- Right half of a toy robot's upper gearbox; leg, helmet and armour hang on it.
- Datum: output shaft axis at the seam. Positions in mm: out/back/up, or back/up.
- Left half: 2.0 sockets at −12.9/25.8, 19.0/17.2, 11.6/3.7; snap hook at 18.4/4.4, its barb 1.4 past the seam.
- Motor 6 × 12, axis 3.9/22.2, rear end 10.4 out; never removed.
- Gear pins 1.5: −5.2/17.4 and 2.0/10.1, ending 3.8 and 6.2 out; gears start 0.3 and 2.6 out.
- Shaft journal 2.0; wheel hub 6.8 out.
- Socket board 10 × 17.4 × 1 at 13.2/17.6; its two sockets, 7.4 wide and 5.75 high, face back at 12.1 and 22.5 up.
- Leg link: 3.8 hole at −3.6/24.5, 17.0 to 18.6 out; its cap has a 2.5 socket.
- 2.5 sockets: helmet 7/−5.1/28.3, lower box 9.2/−11.2/10.8. Waist plate's 2.5 peg: 10.4/−15.3/24.5. Helmet's back rim, 6.2 to 7.6 back: a notch, 1.6 to each side of the seam and 1.6 high.
- Lower box: a fork, 6.1 wide, centres on the shaft's bearing; ledge, underside 12.9/−6.3.
- Joints hold 15 N; fits scatter 0.15 mm.
- 100,000 a year.

Nearly everything here is located from the seam, so I mould the half in ABS and part it there; bosses and bores then draw with the core. The waist plate's socket and the hook's window lie across that draw, so each takes a slide. Walls are about 1.4 mm.

The body steps in to 6.6 mm from the seam beside the output shaft, which leaves the wheel hub 0.2 mm. The pin bosses stop 0.2 mm short of their gears, and the shaft's bore is 2.12 mm for free running.

The motor is fitted once, so its 6.04 mm seat has four crush ribs that leave 5.8 mm. The pegs, which come apart again, have four narrow lands instead. These are 0.04 mm oversize and hold at least 25 N, so 15 N takes 15 / 25 × 0.04 = 0.024 mm. A scatter of 0.15 mm swallows that and leaves some pegs loose.

I find no peg that cures this within the brief. Lands that still grip by 0.024 mm in the loosest fit are 0.024 + 0.15 = 0.174 mm oversize in the tightest, over four times as much as now, and crush instead of springing back. A slotted peg is too weak: at a friction of 0.35 each half has to press with 15 / (2 × 0.35) = 21 N, which bends half of a 2.5 mm round with 21 × 1.5 / 0.37 = 85 MPa, about twice the yield of ABS.

So the lead engineer has to choose. Either the fit of peg and socket stays within 0.04 − 0.024 = 0.016 mm once the lands are eased to the first shots, or the helmet, waist plate and cap, which only pegs hold, get snap hooks, and those pieces change too. I would take the closer fit: ABS shrinks by 0.4 to 0.7%, and that spread moves a 2.5 mm fit by only 0.003 × 2.5 = 0.0075 mm. Until that is settled, some of these joints miss 15 N.

The leg turns on a 3.6 mm pivot, 2.0 mm long, with 0.2 mm free on each side of the link. A 15 N side pull on the link, 1 mm out, bends it with 15 / 4.6 = 3.3 MPa. A pull further out on the leg bends it more, which has to be tested. Beyond its shoulder stands the cap's peg.

The hook's window begins 1.2 mm from the seam. The barb so has 0.2 mm of room, more than the scatter, and always clicks in. A second hook reaches under the lower box's ledge.

The model, in build123d:

```python
"""Torso right, at -x from the seam; y runs back and z up. The brief's datum, the output shaft's axis, lies at y = -1.37, z = 16.71."""

import functools
import math
from build123d import *

WALL, DRAFT, LEAD_IN = 1.4, 1.0, 0.3
SHUT_OFF = 3
RELIEF, GRIP, LAND = 0.1, 0.04, 0.4      # a peg's core is smaller than its socket, and four lands of this width are larger; both grow with a large peg
CRUSH, RIB = 0.2, 0.5      # oversize and width of the ribs in the motor's seat, which is filled once
HOOK, BARB = 1.1, 0.4      # thickness of a snap hook's arm, and how far it catches
SLIP = 0.04
PLAY = 0.2       # running clearance, and end float
PEG = 2.5
SMALL_PEG = 2.0
PIVOT = 3.6
PEG_LENGTH, BOSS = 3.0, 4.4
SCRIBE, SCRIBE_DEPTH = 0.6, 0.3      # moulded panel lines
MODULE, PINION_TEETH, WHEEL_TEETH = 0.5, 9, 32
PINION_FACE = 2.6
WHEEL_FACE = 2.0
GEAR_HUB_LENGTH = 2.6
CENTRES = MODULE * (PINION_TEETH + WHEEL_TEETH) / 2
STAGE_ANGLES = (20, 79, 134, 28)      # from each shaft to the next, from the crank axle up to the motor
CRANK_AXIS = (-11.0, 13.2)      # (y, z) of the crank axle in the lower box, from which the other shafts are set out
SHAFTS = [CRANK_AXIS]
for angle in STAGE_ANGLES:
    SHAFTS.append((SHAFTS[-1][0] + CENTRES * math.cos(math.radians(angle)), SHAFTS[-1][1] + CENTRES * math.sin(math.radians(angle))))
_, OUTPUT_AXIS, SECOND_AXIS, FIRST_AXIS, MOTOR_AXIS = SHAFTS
GEAR_STEP = (PINION_FACE + WHEEL_FACE) / 2
OUTPUT_X = -4.9
SECOND_X, FIRST_X, PINION_X = (OUTPUT_X + k * GEAR_STEP for k in (1, 2, 3))
STEP_GEAR_LENGTH = PINION_FACE + WHEEL_FACE + GEAR_HUB_LENGTH
GEAR_PIN, GEAR_PIN_LENGTH, FIRST_PIN_X, SECOND_PIN_X = 1.5, 14, -3.8, -6.2
SHAFT = 2.0
SHAFT_PLAY = 0.12
MOTOR_D = 6
MOTOR_LENGTH = 12
MOTOR_SHAFT_LENGTH = 3.6
MOTOR_X = 1.6
TORSO_TOP, TORSO_FLOOR, TORSO_FRONT, TORSO_BACK = 45, 27.5, -16.8, 9.8
CORE_HALF, SHOULDER_HALF, SPINE_HALF, BELT_Z = 13.2, 16.8, 6.6, 31.9
SPINE_FRONT, SPINE_BOTTOM, SPINE_BACK, PACK_BACK, LOBE = -8.8, 17.5, 17, 20.4, 6.0
SPINE_INNER = SPINE_HALF - WALL
TORSO = [(TORSO_FRONT, TORSO_FLOOR, 1.6), (TORSO_BACK, TORSO_FLOOR, 1.6), (TORSO_BACK, TORSO_TOP, 2), (TORSO_FRONT, TORSO_TOP, 2)]
TORSO_SHOULDER = [(-14.5, 36.3, 1.6), (TORSO_BACK - 0.05, 36.3, 1.6), (TORSO_BACK - 0.05, TORSO_TOP - 0.05, 2), (-14.5, TORSO_TOP - 0.05, 2)]
BACKPACK = [(SPINE_FRONT, SPINE_BOTTOM), (SPINE_BACK, SPINE_BOTTOM), (SPINE_BACK, 22.8), (PACK_BACK, 23.8, 1.6), (PACK_BACK, 39, 3), (15, 44.7, 2), (SPINE_FRONT, 44.7)]
GEAR_WAY_FRONT, GEAR_WAY_Z = -13.6, (13, 30)
TORSO_PEGS = [(-14.3, 42.5), (17.6, 33.9), (10.2, 20.4)]
COUPLING_PEG, HELMET_PEG, WAIST_PEG = (9.2, -12.6), (7, -6.5), (10.4, 41.2)      # (x, y), (x, y), (x, z)
BOARD_Y, BOARD_Z, BOARD_WIDTH, BOARD_HEIGHT, BOARD_THICK = 11.8, 34.3, 10, 17.4, 1.0
SOCKET_Z = (28.8, 39.2)
SOCKET_SIZE = (7.4, 5.75, 7)
PACK_HOOK = (SPINE_BACK, 21.1)
HOOK_WIDTH, HOOK_CATCH, HOOK_END = 2.4, 1.2, 3.2
BARB_X = -HOOK_CATCH - PLAY      # a square barb has room behind its window's edge to click in
LEDGE, LEDGE_HOOK_WIDTH = (9.3, 11.5, 10.4, 11.8), 3.5      # (y, y, z, z)
HIP_AXIS = (-5.0, 41.2)
LINK_X = 17.0
LINK_THICK = 1.6
CAP_HEIGHT = 2.6
CAP_X = LINK_X + LINK_THICK + PLAY
SIDE, FRONT, TOP = (lambda u, v, w: Vector(w, u, v)), (lambda u, v, w: Vector(u, w, v)), (lambda u, v, w: Vector(u, v, w))
X, Y, Z = Vector(1, 0, 0), Vector(0, 1, 0), Vector(0, 0, 1)
CUT = Mode.SUBTRACT


def rect(u0, u1, v0, v1, r=0):
    return [(u0, v0, r), (u1, v0, r), (u1, v1, r), (u0, v1, r)]


def centred(u, v, width, height, r=0):
    return rect(u - width / 2, u + width / 2, v - height / 2, v + height / 2, r)


def both_sides(half):
    """An outline from its half at positive u."""
    return half + [(-p[0], *p[1:]) for p in reversed(half) if p[0]]


def polar(radius, angle):
    return radius * math.cos(math.radians(angle)), radius * math.sin(math.radians(angle))


def sketch(view, outline, level, inset=0.0):
    """The outline with its corner radii, drawn at that level and set in all round."""
    points = [Vector(*p[:2]) for p in outline]
    hand = math.copysign(1, sum(a.cross(b).Z for a, b in zip(points, points[1:] + points[:1])))
    corners = []
    for k, point in enumerate(points):
        into, onward = (point - points[k - 1]).normalized(), (points[(k + 1) % len(points)] - point).normalized()
        point = point + Z.cross(into + onward) * (hand * inset / (1 + into.dot(onward)))
        turn = math.atan2(into.cross(onward).Z, into.dot(onward))
        radius = outline[k][2] if len(outline[k]) > 2 else 0
        radius = radius and max(radius - inset * hand * math.copysign(1, turn), 0.15)
        reach, rise = radius * math.tan(abs(turn) / 2), radius * (1 / math.cos(turn / 2) - 1)
        arc = [point - into * reach, point + (onward - into).normalized() * rise, point + onward * reach] if radius else [point]
        corners.append([view(p.X, p.Y, level) for p in arc])
    edges = []
    for corner, following in zip(corners, corners[1:] + corners[:1]):
        edges += [Edge.make_three_point_arc(*corner)] if len(corner) == 3 else []
        edges.append(Edge.make_line(corner[-1], following[0]))
    return Wire(edges)


def prism(view, outline, start, end, inset=0.0, draft=DRAFT, edge=0.0, bevel=0.0):
    """The outline drawn out from start to end, where it is narrower by the draft and may have a round or bevelled edge."""
    way, slope = math.copysign(1, end - start), math.tan(math.radians(draft))
    narrow = inset + abs(end - start) * slope
    levels = [(start, inset), (end - way * bevel, narrow - bevel * slope), (end, narrow + bevel)] if bevel else [(start, inset), (end, narrow)]
    solid = Solid.make_loft([sketch(view, outline, *level) for level in levels], ruled=True)
    if edge:
        solid = solid.fillet(edge, solid.faces().sort_by(Axis((0, 0, 0), view(0, 0, way)))[-1].edges())
    return solid


def pad(view, outline, start, end, **form):
    add(prism(view, outline, start, end, **form))


def pocket(view, outline, start, end, **form):
    add(prism(view, outline, start, end, **form), mode=CUT)


def opening(outline, ceiling):
    """An opening in a gearbox shell, from its seam up to the ceiling; its edges lean for the shut-off."""
    return prism(SIDE, outline, ceiling, -1, inset=0.1, draft=-SHUT_OFF)


def turned(at, way, profile):
    """A body of revolution about the line from at along way; profile: (radius, distance) corners, with radii."""
    return Plane(Vector(at), z_dir=way).location * Solid.revolve(Face(sketch(FRONT, profile, 0)), 360, Axis.Z)


def rod(at, way, d, length, draft=0.0):
    """A cylinder that widens by the draft as it leaves at."""
    return turned(at, way, [(0, 0), (d / 2, 0), (d / 2 + length * math.tan(math.radians(draft)), length), (0, length)])


def boss(at, way, d, length):
    """A boss from its free end back to the wall that carries it."""
    add(rod(at, way, d, length, DRAFT * 0.6))


def stud(at, way, d, length):
    """A boss with a broken edge, from the wall out."""
    add(turned(at, way, [(0, -0.5), (d / 2, -0.5), (d / 2 - length * math.tan(math.radians(DRAFT)), length, LEAD_IN), (0, length)]))


def pin(at, way, d, length, root=0.5, lead_in=LEAD_IN):
    return turned(at, way, [(0, -root), (d / 2, -root), (d / 2, length - lead_in), (d / 2 - lead_in, length), (0, length)])


def ribs(at, way, spots, length):
    """Ribs along way, at these spots about at, each with a tapered nose."""
    frame = Plane(Vector(at), z_dir=way).location
    return [frame * turned((*spot, 0), Z, [(0, 0), (RIB / 2, 0), (RIB / 2, length - 0.4), (RIB / 2 - 0.15, length), (0, length)]) for spot in spots]


def peg(at, way, d=PEG, length=PEG_LENGTH, root=0.5):
    """A friction peg for a socket of diameter d, with a pilot. Its lands hold 25 to 40 N by size and stay under the yield of ABS, so they spring back at each rebuild.
    The toolmaker leaves them small, and eases their grooves until the first shots hold so."""
    size = max(d / PEG, 1)
    half, grip = LAND * size / 2, GRIP * size
    cross = both_sides([(half, -d), (half, -half), (d, -half), (d, half), (half, half), (half, d)])
    crests = pin(at, way, d + grip, min(length, PEG_LENGTH) * 0.75, root, (grip + RELIEF) / 2 + 0.02)
    add(pin(at, way, d - RELIEF, length, root, LEAD_IN - RELIEF).fuse(crests & Plane(Vector(at), z_dir=way).location * prism(TOP, cross, -root - 1, length, draft=0)))


def pivot(at, way, length, d=PIVOT):
    """A journal, and beyond its shoulder the peg for the cap that keeps its link or arm on."""
    add(pin(at, way, d, length, lead_in=0.05))
    peg(Vector(at) + way * length, way, PEG, CAP_HEIGHT - 0.1)


def land(at, way, to_rim, width=PEG + 0.3, reach=PEG_LENGTH + 1, draft=DRAFT):
    """The room between a wall's rim and what stands out of it at at. It turns the wall's draft round, so that the core draws, and its other sides lean for the shut-off."""
    depth, length = to_rim.length * math.tan(math.radians(draft)) + 0.01, to_rim.length + 0.1
    floor, lean = (length * math.tan(math.radians(angle)) for angle in (0.6, SHUT_OFF))
    ends = [sketch(TOP, rect(-depth, reach, -width / 2, width / 2), 0), sketch(TOP, rect(-depth - floor, reach + lean, -width / 2 - lean, width / 2 + lean), length)]
    return Plane(Vector(at), x_dir=way, z_dir=to_rim).location * Solid.make_loft(ends, ruled=True)


def bore(at, way, d, depth, lead_in=LEAD_IN * 0.7, clear=0.3):
    add(turned(at, way, [(0, -clear), (d / 2 + lead_in, -clear), (d / 2 + lead_in, 0), (d / 2, lead_in), (d / 2, depth), (0, depth)]), mode=CUT)


def socket(at, way, d=PEG, depth=PEG_LENGTH + 0.4):
    bore(at, way, d, depth)


def scribe(line, under):
    """A panel line: what lies in line, down to the body under the skin."""
    add(line.cut(under), mode=CUT)


def shell_pegs(spots, side, inside):
    """The right shell has the pegs, the left one their sockets."""
    for y, z in spots:
        add(rod((0, y, z), X, BOSS - 0.3, SHOULDER_HALF, DRAFT * 0.6) & inside)
        if side > 0:
            socket((0, y, z), X, SMALL_PEG, PEG_LENGTH + 0.2)
        else:
            peg((0, y, z), -X, SMALL_PEG)


def hook_taper(back, z, end):
    """A hook and the way to its barb widen from the catch to the side wall, for the shut-off."""
    width = lambda x: HOOK_WIDTH - 0.2 + 2 * max(x - BARB_X, 0) * math.tan(math.radians(SHUT_OFF))
    return prism(FRONT, [(x, z + k * width(x) / 2) for k in (1, -1) for x in (-HOOK_END - 0.1, BARB_X, end)[::k]], back - 5, back, draft=0)


def hook_blade(back, z):
    """The way through the left side wall to the back of a hook's barb."""
    catch, end, arm, wall = BARB_X, SPINE_HALF + 0.1, back - 2.5, back - 1.25
    profile = [(catch, arm), (end, arm - 0.08), (end, wall + 0.08), (0, wall), (catch, wall + catch * math.tan(math.radians(SHUT_OFF)))]
    return prism(TOP, profile, z - HOOK_WIDTH, z + HOOK_WIDTH, draft=0) & hook_taper(back, z, end + 1)


def hook_window(back, z):
    return prism(FRONT, rect(HOOK_CATCH, HOOK_END + PLAY, z - HOOK_WIDTH / 2 - 0.1, z + HOOK_WIDTH / 2 + 0.1), back - 2.1, back + 0.1, draft=-DRAFT)


def seam_hook(back, z, side):
    """The left shell's hook reaches across the seam and snaps into the right one's window, through which a pin frees it."""
    if side > 0:
        root, arm, catch, crest = SPINE_INNER + 0.5, back - 2.5, BARB_X, back - 1.8 + BARB
        profile = [(root, arm - HOOK), (-HOOK_END, arm - HOOK + 0.1), (-HOOK_END, arm), (catch - 0.4, crest), (catch, crest), (catch, arm), (root, arm)]
        add(prism(TOP, profile, z - HOOK_WIDTH, z + HOOK_WIDTH, draft=0) & hook_taper(back, z, root + 0.1))
        add(hook_blade(back, z), mode=CUT)
    else:
        pad(SIDE, rect(back - 1.9, back - 0.8, z - HOOK_WIDTH / 2 - 1.3, z + HOOK_WIDTH / 2 + 1.3), SPINE_INNER + 0.5, 0)
        add(hook_window(back, z), mode=CUT)


def bearing_lobe(room=0.0):
    """The torso's wall round the output shaft. The flanks of a fork in the lower box hold it, and so keep the last mesh's centres; room under it lets the box seat and its hooks click in."""
    return centred(OUTPUT_AXIS[0], OUTPUT_AXIS[1] + 1 - room, LOBE, LOBE + 2, LOBE / 2 - 0.1)


def torso_openings():
    """The way for the gears, and the windows for the two sockets."""
    return [opening(rect(GEAR_WAY_FRONT, 8.6, *GEAR_WAY_Z), SPINE_INNER),
            opening(centred(PACK_BACK, SOCKET_Z[0], 5, SOCKET_SIZE[1] + 0.6), SOCKET_SIZE[0] / 2 + 0.4),
            opening(rect(12.4, 23, SOCKET_Z[1] - 3.2, 47), SPINE_INNER)]


def torso_lands():
    """Under the pegs for lower box and helmet."""
    return [land((*COUPLING_PEG, TORSO_FLOOR), -Z, -X * COUPLING_PEG[0]), land((*HELMET_PEG, TORSO_TOP), Z, -X * HELMET_PEG[0])]


@functools.cache
def torso_shell(side):
    """A half of the upper gearbox, built toward +x; side is 1 for the left and -1 for the right."""
    inner = CORE_HALF - WALL
    inside = prism(SIDE, TORSO, -1, CORE_HALF - 0.7, inset=0.7).fuse(prism(SIDE, TORSO_SHOULDER, -1, SHOULDER_HALF - 0.7, inset=0.6), prism(SIDE, BACKPACK, -1, SPINE_HALF - 0.7, inset=0.6))
    skin = prism(SIDE, TORSO, -2, CORE_HALF - SCRIBE_DEPTH, inset=SCRIBE_DEPTH, edge=1).fuse(prism(SIDE, BACKPACK, -2, SPINE_HALF - SCRIBE_DEPTH, inset=SCRIBE_DEPTH, bevel=0.3))
    with BuildPart() as shell:
        pad(SIDE, TORSO, 0, CORE_HALF, edge=1.2)
        pad(SIDE, BACKPACK, 0, SPINE_HALF, bevel=0.4)
        scribe(prism(SIDE, centred(0, BELT_Z, 44, SCRIBE + 0.2), CORE_HALF + 1, -1, draft=0.6), skin)
        pad(SIDE, TORSO_SHOULDER, 1, SHOULDER_HALF, edge=1.2)
        pad(SIDE, bearing_lobe(), SPINE_INNER, SPINE_HALF)
        pocket(SIDE, TORSO, -1, inner, inset=WALL)
        pocket(SIDE, TORSO_SHOULDER, -1, SHOULDER_HALF - WALL, inset=WALL - 0.1)
        pocket(SIDE, BACKPACK, -1, SPINE_INNER, inset=WALL - 0.1)
        add(torso_openings(), mode=CUT)
        # The lug that keys the helmet
        pad(SIDE, rect(5.4, 7.8, TORSO_TOP - 0.5, TORSO_TOP + 1.4, 0.4), 0, 1.3)
        # The hook across the seam with its raised bar, and the hook under the lower box's ledge, which a pull of 20 N frees
        pad(SIDE, centred(SPINE_BACK + 0.1, PACK_HOOK[1] - 0.4, 1.2, 3.2, 0.3), 0, HOOK_CATCH - 0.1)
        seam_hook(*PACK_HOOK, side)
        face, catch = LEDGE[1] + SLIP, LEDGE[2]
        pad(SIDE, [(face, SPINE_BOTTOM + 0.5), (face, catch + 0.1), (face - BARB - 0.15, catch - 0.3), (face + 0.3, catch - 1.5), (face + HOOK, catch - 1.5), (face + HOOK, SPINE_BOTTOM + 0.5)],
            0, LEDGE_HOOK_WIDTH, draft=0.6)
        # Ribs that shut in the board
        for y in (BOARD_Y - 0.6, BOARD_Y + BOARD_THICK + 0.6):
            pad(SIDE, centred(y, BOARD_Z, 1, BOARD_HEIGHT - 5), SPINE_INNER + 0.5, BOARD_WIDTH / 2 - 0.9)
        pad(SIDE, centred(BOARD_Y + BOARD_THICK / 2, BOARD_Z - BOARD_HEIGHT / 2 - 0.6, 3, 1), SPINE_INNER + 0.5, BOARD_WIDTH / 2 - 0.9)
        # Bosses for the gear pins
        stud((SPINE_HALF, *SECOND_AXIS), X, BOSS - 0.8, 2.8)
        for axis, gear_x, pin_x in ((FIRST_AXIS, FIRST_X, FIRST_PIN_X), (SECOND_AXIS, SECOND_X, SECOND_PIN_X)):
            face = (gear_x + STEP_GEAR_LENGTH if side > 0 else -gear_x) + PLAY
            pin_end = pin_x + GEAR_PIN_LENGTH if side > 0 else -pin_x
            add(rod((face, *axis), X, BOSS - 0.6, CORE_HALF, 0.6) & inside)
            bore((face, *axis), X, GEAR_PIN + SLIP, pin_end - face + (PLAY if side > 0 else 0))
        bore((SPINE_INNER, *OUTPUT_AXIS), X, SHAFT + SHAFT_PLAY, 2 * WALL)
        # Seat of the motor with a slot for its leads, and the post that traps it
        if side < 0:
            seat, motor_back = 2.5, MOTOR_LENGTH - MOTOR_X
            cradle = [(MOTOR_AXIS[0] + k * (MOTOR_D / 2 + 1.2), z, r) for k, z, r in ((-1, MOTOR_AXIS[1] - 4.2, 4), (1, MOTOR_AXIS[1] - 4.2, 4), (1, TORSO_TOP, 0), (-1, TORSO_TOP, 0))]
            add(prism(SIDE, cradle, SHOULDER_HALF, seat, inset=-0.1, draft=0.6) & inside)
            add(rod((motor_back, *MOTOR_AXIS), -X, MOTOR_D + SLIP, motor_back, 0.6), mode=CUT)
            add(ribs((motor_back + 0.2, *MOTOR_AXIS), -X, [polar((MOTOR_D - CRUSH + RIB) / 2, 45 + 90 * k) for k in range(4)], motor_back - seat - 0.2))
            add(rod((SHOULDER_HALF - WALL - 0.2, *MOTOR_AXIS), -X, MOTOR_D - 3, 6, DRAFT), mode=CUT)
            pocket(SIDE, rect(MOTOR_AXIS[0], MOTOR_AXIS[0] + 4.8, MOTOR_AXIS[1] - 1.1, MOTOR_AXIS[1] + 1.1), seat - 0.5, SHOULDER_HALF - WALL - 0.4)
        else:
            face = MOTOR_X + MOTOR_SHAFT_LENGTH + PLAY
            boss((face, *MOTOR_AXIS), X, PEG, SHOULDER_HALF - 1 - face)
        shell_pegs(TORSO_PEGS, side, inside)
        # Hip pivot, and the pegs and socket for lower box, helmet and waist plate
        pivot((SHOULDER_HALF, *HIP_AXIS), X, CAP_X - SHOULDER_HALF)
        add(torso_lands(), mode=CUT)
        peg((*COUPLING_PEG, TORSO_FLOOR), -Z, root=0.8)
        peg((*HELMET_PEG, TORSO_TOP), Z, root=0.8)
        add(prism(SIDE, rect(TORSO_FRONT, TORSO_FRONT + 4.5, WAIST_PEG[1] - 2.4, TORSO_TOP), SHOULDER_HALF, WAIST_PEG[0] - 2.3) & inside)
        socket((WAIST_PEG[0], TORSO_FRONT + 0.2, WAIST_PEG[1]), Y, depth=PEG_LENGTH + 0.1)
    return shell.part


piece = torso_shell(-1)

with BuildPart() as mirrored:
    add(piece.mirror(Plane.YZ))

result = mirrored.part
```
